This part closes the lower end of a small electric gripper and bolts it to the customer's bracket. Datum: centre of the mounting face, X along the 38 mm side, Z up.
- Bracket: M3 screws at (-11, ±7.5) and (11, 7.5), reaching 4 mm in; 3 mm dowels at (0, 0) and (11, -6.5), 3 mm long.
- Housing: section 38 x 23.5 mm, lower face at Z 9.5. M2.5 threads, 6.5 mm deep, at (±6.25, ±8.5); 2 mm dowels hang 2.5 mm down at (±15.5, 9).
- A round sensor board, 15.5 mm across, is centred above; its connector hangs to Z 8.1, and its two screw heads, 3 mm across at (0, ±5.5), to Z 9.4.
- Three plugs hang to Z 8.5 within X 8.6 to 15.4, Y ±6.
- The control board (X 11.5 to 12.5, Y ±8.5) and the cable's strain relief (X -19 to -14.5, Y ±5.3) stand on the cap's top face, which keeps them in the housing.
- Fifteen 0.7 mm wires, in two layers, run from X -12 to those plugs; bend radius 2.2 mm.
- Moment from the gripper and its part: about 0.7 N m.
- Nothing may stand below the mounting face. Dry indoor use, 600 a year.

The cap has to hold bracket threads below and leave wire room above, all in 9.5 mm. I mill it from 6061-T6 flat bar in two set-ups, one from each face, and anodise it black.

The wires get a duct 30 x 10.4 mm and 4.5 mm deep. That leaves a 5 mm floor, and 0.9 mm over the drill point of the centre dowel hole. The sensor's plug hangs over the duct. The screw heads beside it and the three board plugs need less depth, so their recesses are only 3 mm deep.

M2.5 x 12 screws go up into the housing with their heads sunk 2.7 mm, which leaves 6.8 mm under the head and 5.2 mm in the thread. The counterbores are 5.5 mm wide. Closed, they would leave a 0.5 mm skin at the wide faces, so I open them to the side. Both housing dowels lie on one side of the centre line, so the cap fits only one way round.

CAD program (CadQuery, mm):

```python
"""Base cap."""

import math
import cadquery as cq

WIDTH, THICK = 38, 23.5
CORNER = 1  # chamfer on the upright corners
SEAM = 0.15  # edge break at the joint faces
CAP_H = 9.5
BASE_THREAD = dict(d=3, depth=4, drill=2.5, drill_depth=5.5, mouth=3.4)
BASE_DOWEL = dict(d=3, depth=3, drill=2.8, drill_depth=3.6, mouth=3.4)  # 3 +0.02/0
LOOSE_DOWEL = dict(d=2.03, depth=3, drill=1.9, drill_depth=3.6, mouth=2.6)  # slip fit, with room for 0.02 of pitch error
SCREW_CLEAR = 2.9
HEAD_DEPTH = 2.7
STACK_SCREWS = [(sx * 6.25, sy * 8.5) for sx, sy in ((-1, -1), (1, -1), (1, 1), (-1, 1))]
CAP_DOWELS = [(-15.5, 9), (15.5, 9)]  # on one side, so that the cap fits one way round
BASE_THREADS = [(-11, -7.5), (-11, 7.5), (11, 7.5)]
BASE_DOWELS = [(11, -6.5), (0, 0)]
BASE_EDGE = 0.3
NOTCH_W = 5.5
WELL_D, WELL_DEPTH = 16, 3  # room for the screw heads under the sensor board
PLUG_BAY_L, PLUG_BAY_W = 9, 13  # room for the three plugs under the control board
DUCT_L, DUCT_W, DUCT_DEPTH, DUCT_R = 30, 10.4, 4.5, 2  # way for two layers of wires
BOARD_X = 11.5


def blind_hole(d, depth, drill, drill_depth, mouth, point=140):
    """The room of a drilled and then tapped or reamed hole: mouth at the origin, running to -Z."""
    r, pilot, mouth = d / 2, drill / 2, mouth / 2
    tip = pilot / math.tan(math.radians(point / 2))
    return (
        cq.Workplane("XZ")
        .polyline([(0, 0), (0, -drill_depth - tip), (pilot, -drill_depth), (pilot, -depth),
                   (r, -depth), (r, r - mouth), (mouth, 0)])
        .close()
        .revolve(360, (0, 0, 0), (0, 1, 0))
    )


cap = (
    cq.Workplane("XY")
    .box(WIDTH, THICK, CAP_H, centered=(True, True, False))
    .edges("|Z").chamfer(CORNER)
    .faces("<Z").edges().chamfer(BASE_EDGE)
    .faces(">Z").edges().chamfer(SEAM)
)

# counterbores, open to the wide faces
for x, y in STACK_SCREWS:
    notch = (
        cq.Workplane("XY", origin=(x, math.copysign(THICK / 2, y), 0))
        .slot2D(THICK - 2 * abs(y) + NOTCH_W, NOTCH_W, 90)
        .extrude(HEAD_DEPTH)
    )
    cap = cap.cut(notch)
cap = cap.cut(cq.Workplane("XY").pushPoints(STACK_SCREWS).circle(SCREW_CLEAR / 2).extrude(CAP_H))

for hole, points in ((BASE_THREAD, BASE_THREADS), (BASE_DOWEL, BASE_DOWELS)):
    room = blind_hole(**hole).rotate((0, 0, 0), (1, 0, 0), 180)
    for x, y in points:
        cap = cap.cut(room.translate((x, y, 0)))
for x, y in CAP_DOWELS:
    cap = cap.cut(blind_hole(**LOOSE_DOWEL).translate((x, y, CAP_H)))

well = cq.Workplane("XY", origin=(0, 0, CAP_H)).circle(WELL_D / 2).extrude(-WELL_DEPTH)
plug_bay = (
    cq.Workplane("XY", origin=(BOARD_X, 0, CAP_H))
    .rect(PLUG_BAY_L, PLUG_BAY_W)
    .extrude(-WELL_DEPTH)
    .edges("|Z").fillet(DUCT_R)
)
duct = (
    cq.Workplane("XY", origin=(0, 0, CAP_H))
    .rect(DUCT_L, DUCT_W)
    .extrude(-DUCT_DEPTH)
    .edges("|Z").fillet(DUCT_R)
)
cap = cap.cut(well).cut(plug_bay).cut(duct)

result = cap
```
